Under a parcel robot's tray, two hard bumpers catch the tray when a parcel is dropped on it. The plastic roof below them must not take that blow. This part carries it from a bumper down to the chassis.

Heights are from the top of the chassis plate:
- The plate is 5 mm thick and is countersunk from below for an M5 × 16 screw; nothing may project underneath.
- The roof lies from 117 to 120 mm, with an 8 mm hole on the same axis. It should also be propped here.
- The bumper is 15 mm in diameter with an M4 × 10 stud, and seats at 120 mm.

Load: about 2 kN downward at the peak, all on one bumper. 5 kg falling 100 mm and stopping within 5 mm gives 1 kN on average, and the bumper's force climbs from nothing to about twice that.

Make 6,000 a year for dry indoor use.

This is a short strut with a thread at each end, so I turn it from 10 mm drawn 6061-T6 bar. Only the neck, the ends and the threads need work.

The body is 117 mm long and its shoulder props the roof from below. A 7 mm neck passes through the 8 mm hole and ends flush with the roof at 120 mm. The bumper is therefore tightened against metal, and the plastic is not squeezed.

The weakest section is the neck's chamfered end, 6 mm across, round its M4 thread: (6² − 4²) × π/4 = 16 mm², so 2 kN gives 127 MPa, about half of the 240 MPa that 6061-T6 bears before it yields. Buckling is remote, at over 20 kN for this length and diameter.

The upper thread is 12 mm deep for the 10 mm stud. The lower M5 thread is 13 mm deep and takes the 11 mm of screw that pass the plate. Both ends have a 0.5 mm chamfer.

The part in build123d (millimetres):

```python
"""Bumper column. Its neck passes through the shell's roof, so the bumper is tightened on metal."""

import math
from build123d import *

UP = (Align.CENTER, Align.CENTER, Align.MIN)
DOWN = (Align.CENTER, Align.CENTER, Align.MAX)


def tan(degrees):
    return math.tan(math.radians(degrees))


PITCH = {3: 0.5, 4: 0.7, 5: 0.8, 6: 1}
DRILL_POINT = 118
FLOOR_TAP = 13
WALL = 3
SHELL_TOP = 135
COLUMN_D, COLUMN_NECK, COLUMN_TAP = 10, 7, 12  # each bumper stands on such a column from the chassis, which also props the roof
FLOOR_GAP = 10
CHASSIS_T = 5
DECK = FLOOR_GAP + CHASSIS_T


def outline(points, radius=0):
    """A polygon, with its corners rounded."""
    area = sum(a[0] * b[1] - a[1] * b[0] for a, b in zip(points, [*points[1:], points[0]]))
    with BuildSketch() as sketch:
        Polygon(*(points if area > 0 else points[::-1]), align=None)
        if radius:
            fillet(sketch.vertices(), radius)
    return sketch.sketch


def half_section(*points):
    """The section of a round piece about Z, from (radius, z) points."""
    return Plane.XZ * outline(points)


def drilled(d, depth, thread=0, tapped=0):
    """A blind hole down from z = 0, with the drill's point, and the tapped part of it at the thread's size."""
    with BuildPart() as hole:
        revolve(half_section((0, 0), (d / 2, 0), (d / 2, -depth), (0, -depth - d / 2 / tan(DRILL_POINT / 2))))
        if thread:
            Cylinder(thread / 2, tapped, align=DOWN)
    return hole.part


def tapped(thread, depth):
    return drilled(thread - PITCH[thread], depth + 3 * PITCH[thread], thread, depth)


def facing(origin, way):
    """A place whose Z points that way."""
    return Plane(origin, z_dir=way).location


top = SHELL_TOP - DECK
with BuildPart() as column:
    Cylinder(COLUMN_D / 2, top - WALL, align=UP)
    Cylinder(COLUMN_NECK / 2, top, align=UP)
    rims = column.edges().filter_by(GeomType.CIRCLE).sort_by(Axis.Z)
    chamfer([rims[0], rims[-1]], 0.5)
    with Locations((0, 0, top)):
        add(tapped(4, COLUMN_TAP), mode=Mode.SUBTRACT)
    with Locations(facing((0, 0, 0), (0, 0, -1))):
        add(tapped(5, FLOOR_TAP), mode=Mode.SUBTRACT)

result = column.part
```
